The fastest shaft of a music box's clockwork: a gear wheel drives it at about 1,700 rpm, and it carries a rubber speed governor. The wheel must be able to turn it even when the grease is gone. 50,000 a year.

Distances in mm along its axis, from the bottom of the lower bearing:
- Lower bearing, zinc: a 0.8 hole up to 1.45, with a conical bottom.
- Upper bearing, plastic: a 1.0 hole from 16.55 to its flat end at 17.35.
- Wheel: plastic, 30 teeth, module 0.4, 15 degree flanks, tip radius 6.25. Its axis crosses at right angles at 5.65, 6.75 away. Ratio 15 to 1, right-hand.
- Governor: a 1.3 bore in rubber, 3.3 long, lower face at 12.25. It must be pressed on against a stop and not slip.
- Thrust up to 0.3 N along the axis.

A ratio of 15 from 30 teeth means two starts, with a lead of 2.51 mm. The wheel's pitch radius of 6 leaves a pitch diameter of 1.5, so the thread climbs at 28 degrees. Its flanks lock only above a friction of tan 28° x cos 15° = 0.51, and dry steel on plastic stays below that.

I turn it from free-cutting steel 11SMnPb30 and chase the thread, 2.0 mm outside and 4.6 long. Above it a neck of 0.8 gives the tool its run-out; below, the grooves run out into a cone.

The pivots are thin, 0.74 and 0.9, to keep friction small, and the thrust bears on their pointed ends. At 17.2 mm overall, the shaft has 0.15 of end play.

The governor sits on a 1.5 seat, which stretches its bore by 0.2, against a collar 4 mm wide and 2 high. The collar passes the wheel's teeth with 0.3 mm to spare.

The part in build123d (millimetres):

```python
"""Worm. Two right-hand starts, steep enough for the wheel to turn it even dry. The thrust bears on its pointed ends; thread and pivots are greased.
The bottom of the lower bearing is at z = 2.95, and z runs up toward the governor."""

from math import pi, radians, tan
from build123d import *

TRAIN_Z = 8.6
WORM_M = 0.4
STARTS = 2
WORM_FLANK = 15
WORM_PITCH_D, WORM_D, WORM_ROOT, GROOVE_TIP = 1.5, 2, 0.8, 0.52
LEAD = pi * WORM_M * STARTS  # 28 degrees on the pitch line
WORM_Z, WORM_THREAD, WORM_COLLAR, WORM_SEAT = (3, 20.2), (TRAIN_Z - 2.3, TRAIN_Z + 2.3), (4, 13.2), 1.5  # the collar: diameter, lower face
WORM_PIVOTS = (0.74, 0.9)
ROTOR_Z = (15.2, 18.5)


def turned(*profile):
    with BuildPart() as p:
        with BuildSketch(Plane.XZ):
            Polygon(*profile, align=None)
        revolve(axis=Axis.Z)
    return p.part


LOW_R, HIGH_R = (d / 2 for d in WORM_PIVOTS)
WORM_PROFILE = [(0, WORM_Z[0]), (LOW_R, WORM_Z[0] + LOW_R), (LOW_R, WORM_THREAD[0] - WORM_D / 2 + LOW_R), (WORM_D / 2, WORM_THREAD[0]),
                (WORM_D / 2, WORM_THREAD[1]), (WORM_ROOT / 2, WORM_THREAD[1]), (WORM_ROOT / 2, WORM_COLLAR[1]), (WORM_COLLAR[0] / 2, WORM_COLLAR[1]),
                (WORM_COLLAR[0] / 2, ROTOR_Z[0]), (WORM_SEAT / 2, ROTOR_Z[0]), (WORM_SEAT / 2, ROTOR_Z[1] - WORM_SEAT / 2 + HIGH_R),
                (HIGH_R, ROTOR_Z[1]), (HIGH_R, WORM_Z[1] - HIGH_R), (0, WORM_Z[1])]

r0, r1 = WORM_ROOT / 2 + 0.01, WORM_D / 2 + 0.1
w0, w1 = GROOVE_TIP / 2, GROOVE_TIP / 2 + (r1 - r0) * tan(radians(WORM_FLANK))
section = Plane.XZ * Polygon((r0, -w0), (r1, -w1), (r1, w1), (r0, w0), align=None)
groove = sweep(section, Helix(LEAD, LEAD, WORM_PITCH_D / 2), is_frenet=True)
with BuildPart() as p:
    add(turned(*WORM_PROFILE))
    for start in range(STARTS):
        for k in (-1.8, -0.8, 0.2):
            add(Location((0, 0, TRAIN_Z + k * LEAD), 360 * (k + start / STARTS)) * groove, mode=Mode.SUBTRACT)

result = p.part
```
